The treatment head of a therapy robot is bolted to the arm from below. Cover that side and lead the smoke from burner to hose. Origin: centre of the tool flange, z up into the arm, x toward the burner.

The head's underside is at z = -8. Its outline is a 92 mm circle at the origin, joined by tangents to a 110 mm circle at x = 111. The burner's wall stands at x = 48, with a 14 mm smoke outlet at z = -30. M3 threads are at (30, ±37) and (-10, ±36). Screws and a plug hang down to z = -18. The hose, 18 mm outside, arrives at the end away from the burner and is bonded in.

Inside go a sensor hub, 30 × 20 × 8 mm, and a 16 mm push button, 18 mm long behind its head, which is 18 mm wide and 2 mm high. The button is pressed from below by hand, but never by chance. Keep above z = -55. The smoke is warm and diluted with air. 100 a year.

The cover combines a thin shell, a smoke duct and several seats. Printed in PA12 powder it is one piece; a mould for it would need side cores, at only 100 a year.

The shell follows the head's outline down to z = -46, with 2.5 mm walls, and stops 0.2 mm short of the burner's wall. A 14 mm duct runs straight through it at z = -30, below the hanging plug. At the far end it opens into a socket of 18.2 mm, 12 mm deep, in which the hose is bonded. This keeps the smoke apart from the electronics, but for the 0.2 mm gap at the burner's wall.

Four 10 mm posts reach up to the head's underside and take M3 screws, whose heads sit deep inside them, out of sight.

The button stands at (10, 24), in a well 21 mm wide and 3 mm deep: a finger finds it, while a flat surface doesn't press it. The hub has its place on the floor at the other side of the duct.

The model, in build123d:

```python
"""Head cover. Hides the flange screws, holds the sensors' hub and the release button, and leads the smoke from the burner to the hose, whose cuff is bonded into the socket."""

import math
from build123d import *

CLEARANCE = {2: 2.4, 2.5: 2.9, 3: 3.4, 4: 4.5, 5: 5.5, 6: 6.6, 8: 9}


def lifted(places, by):
    return [place * Pos(0, 0, by) for place in places]


HOSE_D = 18
BURNER_X, BURNER_D, HEAD_END_D = 111, 110, 92
HEAD_FLOOR = -8
COVER_BOTTOM = -46
COVER_END = 48
HEAD_WALL = 2.5
DUCT_Z, DUCT_D, HOSE_SOCKET = -30, 14, 12
RELEASE_M = 16
RELEASE_WELL = (21, 3)
RELEASE_AT = Pos(10, 24, COVER_BOTTOM + RELEASE_WELL[1]) * Rot(180, 0, 0)
COVER_HOLES = [Pos(x, side * y, HEAD_FLOOR) * Rot(180, 0, 0) for x, y in ((30, 37), (-10, 36)) for side in (1, -1)]


def outline(*corners):
    """Half of a turned section, from (diameter, z) corners. A third number chamfers the corner, or rounds it if it is negative."""
    with BuildSketch(Plane.XZ) as half:
        with BuildLine():
            Polyline(*[(d / 2, z) for d, z, *_ in corners], close=True)
        make_face()
        for d, z, size in (corner for corner in corners if len(corner) == 3):
            vertex = half.vertices().sort_by_distance((d / 2, z, 0))[0]
            chamfer(vertex, size) if size > 0 else fillet(vertex, -size)
    return half.sketch


def turned(*corners):
    with BuildPart() as part:
        revolve(outline(*corners), Axis.Z)
    return part.part


def disc(diameter, z0, z1, mode=Mode.ADD):
    with Locations((0, 0, z0)):
        Cylinder(diameter / 2, z1 - z0, align=(Align.CENTER, Align.CENTER, Align.MIN), mode=mode)


def block(x0, x1, y0, y1, z0, z1, mode=Mode.ADD):
    with Locations((x0, y0, z0)):
        Box(x1 - x0, y1 - y0, z1 - z0, align=Align.MIN, mode=mode)


def drill(places, diameter, depth, counterbore=None, countersink=None, above=1):
    """Plain holes. A counterbore is (diameter, height over the place); a countersink has its diameter at the place."""
    mouth = [(diameter, above)]
    if counterbore:
        mouth = [(diameter, 0), (counterbore[0], 0), counterbore]
    if countersink:
        mouth = [(diameter, (diameter - countersink) / 2), *(mouth[1:] if counterbore else [(countersink + 2 * above, above)])]
    tool = turned((0, -depth), (diameter, -depth), *mouth, (0, mouth[-1][1]))
    with Locations(*places):
        add(tool, mode=Mode.SUBTRACT)


def head_plan(inset=0):
    """The hull of the flange's end and the burner."""
    r0, r1 = HEAD_END_D / 2 - inset, BURNER_D / 2 - inset
    lean = math.asin((r1 - r0) / BURNER_X)
    touch = lambda x, r, side: (x - r * math.sin(lean), side * r * math.cos(lean))
    with BuildSketch() as plan:
        with BuildLine():
            ThreePointArc(touch(0, r0, 1), (-r0, 0), touch(0, r0, -1))
            ThreePointArc(touch(BURNER_X, r1, -1), (BURNER_X + r1, 0), touch(BURNER_X, r1, 1))
            for side in (1, -1):
                Line(touch(0, r0, side), touch(BURNER_X, r1, side))
        make_face()
    return plan.sketch


with BuildPart() as part:
    extrude(Pos(0, 0, COVER_BOTTOM) * head_plan(), HEAD_FLOOR - COVER_BOTTOM)
    fillet(part.edges().group_by(Axis.Z)[0], 3)
    extrude(Pos(0, 0, COVER_BOTTOM + HEAD_WALL) * head_plan(HEAD_WALL), 50, mode=Mode.SUBTRACT)
    with Locations(Pos(0, 0, DUCT_Z) * Rot(0, 90, 0)):
        disc(DUCT_D + 4, -HEAD_END_D / 2 + 3, COVER_END)
        disc(HOSE_D + 5, -HEAD_END_D / 2, -HEAD_END_D / 2 + HOSE_SOCKET + 2)
        disc(HOSE_D + 0.2, -HEAD_END_D, -HEAD_END_D / 2 + HOSE_SOCKET, Mode.SUBTRACT)
        disc(DUCT_D, -HEAD_END_D, COVER_END, Mode.SUBTRACT)
    with Locations(*COVER_HOLES):
        disc(10, 0, HEAD_FLOOR - COVER_BOTTOM - 1)
    drill(lifted(COVER_HOLES, 4), CLEARANCE[3], 4, counterbore=(6.5, 40))
    well, deep = RELEASE_WELL
    with Locations(RELEASE_AT):
        disc(well + 2 * HEAD_WALL, -HEAD_WALL, deep)
    drill([RELEASE_AT], RELEASE_M + 0.4, HEAD_WALL + 1, counterbore=(well, deep + 1))
    block(COVER_END - 0.2, 200, -100, 100, -100, 0, Mode.SUBTRACT)

result = part.part
```
